At the back of a robot's elbow is a round opening, 136 mm across, through which a motor is changed. Please design what closes it. The seat around the opening is a flat cast face with six M6 threads on a 158 mm circle, and a soft gasket of 178 mm outside diameter lies between. The same part carries the customer's signal socket at its centre: an M25 thread that passes through from outside, a 32 mm collar outside and a locknut 30 mm across flats inside. Users plug and unplug it daily and sometimes tug the cable. IP54, with weld spatter about. Yearly need: 300.

A tugged cable loads the middle of the plate, and the gasket pushes back all round its edge. A disc of S235, 3 mm thick, is stiff enough for both, and spatter doesn't hurt steel as it would a plastic lid.

The disc is 178 mm across, the same as the gasket, with six 6.6 mm holes on the 158 mm circle. Six screws put them 79 mm apart, so the edge stays pressed down between them.

The socket's hole is 25.3 mm. That lets the M25 thread through freely and leaves the 32 mm collar 3 mm of metal to seat on all round. The locknut clamps the sheet from behind, so the plate needs no thread of its own.

The laser cuts outline and holes in one go, and the piece is then painted. Nothing is bent.

The part in CadQuery (millimetres):

```python
"""Elbow cover."""

import cadquery as cq

M6_CLEAR = 6.6  # clearance to ISO 273
ELBOW_COVER = 178
COVER_SHEET = 3
USER_SOCKET_D = 25

result = (
    cq.Workplane("XY")
    .circle(ELBOW_COVER / 2)
    .circle((USER_SOCKET_D + 0.3) / 2)
    .polarArray((ELBOW_COVER - 20) / 2, 30, 360, 6)
    .circle(M6_CLEAR / 2)
    .extrude(COVER_SHEET)
)
```
